- Last wheel of a floor robot's drive: it turns the wheel axle at 85 rpm.
- Load: up to 0.6 N m when the wheel jams, in both directions.
- Driving pinion: nylon, 12 teeth, module 0.8, 20°, profile shift +0.3, 22 mm from the axle's centre. The reduction needed is about 3.6.
- Axle: steel, 6 mm shank. Its head is an 8 mm square with corners turned to 10 mm, 2 mm thick.
- Heights from the end of the axle's bearing: pinion teeth from 0 to 5.2 mm, underside of the axle head at 3.3 mm, housing roof at 5.6 mm. The housing's inner radius is 20.2 mm.
- Greased, closed housing.
- 400,000 a year.

A 22 mm centre distance at module 0.8 leaves 55 teeth for the pair, so this wheel has 43, a ratio of 3.58. Its shift of −0.3 balances the pinion's. Acetal runs well against nylon and moulds to size.

The jam puts 0.6 / 0.0172 = 35 N on a tooth. With a 4.8 mm face and a form factor near 0.38 the root sees 35 / (4.8 × 0.8 × 0.38) = 24 MPa.

A plain press fit could slip, so the axle's square head sinks 1.8 mm into a matching pocket. With pressure rising toward the corners, the flats carry about 35 MPa at 0.6 N m, before the press fit in the 5.92 mm bore takes its share.

Between a 15 mm hub and the rim the web is thinned to 2.4 mm, which evens the cooling and keeps the teeth round. The tip radius of 17.8 mm clears the housing by 2.4 mm.

The part in CadQuery (millimetres):

```python
"""Axle gear. z = 0 is its underside, 0.3 mm above the end of the axle's bearing; +z points to the axle's head."""

import math
import cadquery as cq

AXLE_WHEEL = (0.8, 43, -0.3)
BACKLASH = 0.06
AXLE_D = 6
HEAD_FLATS = 8


def polar(r, angle):
    return r * math.cos(math.radians(angle)), r * math.sin(math.radians(angle))


def teeth(module, count, shift):
    """An involute spur gear of 20 degrees, with a tooth on +x."""
    pressure = math.radians(20)
    pitch = module * count / 2
    base, tip, root = pitch * math.cos(pressure), pitch + module * (1 + shift), pitch - module * (1.25 - shift)
    involute = lambda r: math.tan(a := math.acos(min(base / r, 1))) - a
    half = lambda r: math.degrees((math.pi / 2 + 2 * shift * math.tan(pressure) - BACKLASH / module) / count + involute(pitch) - involute(r))
    flank = (base, (base + tip) / 2, tip)
    outline = cq.Workplane("XY")
    for k in range(count):
        angle = 360 * k / count
        rising = [polar(r, angle - half(r)) for r in flank]
        falling = [polar(r, angle + half(r)) for r in flank[::-1]]
        foot = polar(root, angle - half(root))
        outline = outline.lineTo(*foot) if k else outline.moveTo(*foot)
        outline = (
            outline.lineTo(*rising[0])
            .threePointArc(*rising[1:])
            .lineTo(*falling[0])
            .threePointArc(*falling[1:])
            .lineTo(*polar(root, angle + half(root)))
        )
    return outline.close()


def web(gear, face, depth, hub):
    """Thins a wheel between its hub and its rim."""
    return (
        cq.Workplane("XY", origin=(0, 0, face - depth))
        .circle(gear[0] * (gear[1] - 9) / 2)
        .circle(hub / 2)
        .extrude(depth)
    )


head = (
    cq.Workplane("XY", origin=(0, 0, 3))
    .rect(HEAD_FLATS + 0.02, HEAD_FLATS + 0.02)
    .extrude(4.8 - 3)
    .edges("|Z")
    .fillet(1.3)
)
bore = cq.Workplane("XY").circle((AXLE_D - 0.08) / 2).extrude(4.8)

result = (
    teeth(*AXLE_WHEEL)
    .extrude(4.8)
    .cut(web(AXLE_WHEEL, 4.8, 2.4, 15))
    .cut(head)
    .cut(bore)
)
```
